To open a filter lid on a pool robot, the owner slides this piece 4.5 mm with a wet finger, and it draws a bolt under the lid. It runs in a recess 35.2 mm long and 57.7 mm wide at its floor, about 11 mm below the lid's surface. Two slots, 7.2 mm wide, 11.7 mm long in the direction of travel and 28 mm apart, pass through the floor, which is 3 mm thick. They start 15.7 mm from the end of the recess where the finger goes in. The bolt's running face lies 3.3 mm below the floor's upper face, and takes two 2.9 mm screws from underneath. A spring pushes back with about 4.5 N when shut and 8 N at full travel. Sun, chlorine and grit are normal. Yearly need: 40,000.

It has to slide wet and gritty against a plastic lid, without grease, so I choose acetal and mould it as a hollow cap. Plain acetal chalks and cracks in the sun, and chlorine slowly attacks it, so the grade must be a UV-stabilised copolymer, which also stands pool water better than the homopolymer. At 22 x 56 mm it fits the recess with 0.8 mm to spare on each side, and leaves room at one end for the travel and at the other for a fingertip. It is 13 mm high, so it stands about 2 mm proud and is easy to find. A shallow thumb rest, 0.8 mm deep, marks where to push.

Walls and top are about 2 mm thick, and 1.2 mm under the thumb rest, which keeps sink marks down. Two posts, about 6.6 mm across there, go down through the slots and end 3.3 mm below the floor, where the bolt is screwed against them. The skirt ends 0.2 mm above the floor as drawn, so skirt and bolt lie 3.5 mm apart. The floor between them is 3 mm thick, which leaves 0.5 mm of play in all. The skirt can rest on the floor, but the bolt isn't clamped, and fine grit doesn't jam it at once.

The model, in CadQuery:

```python
"""Latch button."""

import math
import cadquery as cq

SMALL = (2.9, 9.5)
PILOT = {SMALL: 2.3}
ROOT_R = 0.8
LATCH_Z = 251
LATCH_L = 22
LATCH_W = 56
LATCH_POST_Y = 14
BOLT_Z = LATCH_Z - 3.3


def slope(degrees):
    return math.tan(math.radians(degrees))


def plan(inset=0.0, z=0.0):
    """The rounded outline of the button, moved in by inset, at height z."""
    outline = cq.Sketch().rect(LATCH_L - 2 * inset, LATCH_W - 2 * inset).vertices().fillet(5 - inset)
    return outline.moved(cq.Location(cq.Vector(0, 0, z)))


def turned(profile, x=0, y=0):
    """A profile (radius, z), turned about the z through x, y."""
    return cq.Workplane("XZ", origin=(x, y, 0)).polyline(profile).close().revolve(360, (0, 0, 0), (0, 1, 0))


def post(x, y, z0, z1, d, draft, lead=0):
    """A round boss or hole, d across at z0, growing smaller toward z1; lead chamfers the mouth of a hole."""
    mouth = [(d / 2 + lead, z0), (d / 2, z0 + math.copysign(lead, z1 - z0))] if lead else [(d / 2, z0)]
    return turned([(0, z0), *mouth, (d / 2 - abs(z1 - z0) * slope(draft), z1), (0, z1)], x, y)


def pilot(x, y, z0, z1, size):
    """The pilot hole of a thread-forming screw, from its mouth at z0."""
    return post(x, y, z0, z1, PILOT[size], 0.55, lead=0.5)


button = (
    cq.Workplane("XY")
    .placeSketch(plan(0, 0.2), plan(0.3, 11), plan(0.9, 12.4), plan(2.1, 13))
    .loft(ruled=True)
)
button = button.cut(cq.Workplane("XY").placeSketch(plan(2.1)).extrude(11, taper=1))
button = button.faces(cq.selectors.NearestToPointSelector((0, 0, 11))).edges().fillet(ROOT_R)

# thumb rest
x0, x1 = -LATCH_L, 2 - LATCH_L / 2 + 5
rest = cq.Sketch().rect(x1 - x0, LATCH_W - 2 * 7).vertices().fillet(4)
button = button.cut(
    cq.Workplane(cq.Plane(((x0 + x1) / 2, 0, 14), (1, 0, 0), (0, 0, -1)))
    .placeSketch(rest)
    .extrude(14 - 12.2, taper=10)
)

for y in (-LATCH_POST_Y, LATCH_POST_Y):
    button = button.union(post(0, y, 11.5, BOLT_Z - LATCH_Z, 6.8, 0.5))
    button = button.cut(pilot(0, y, BOLT_Z - LATCH_Z, 10.5, SMALL))

result = button
```
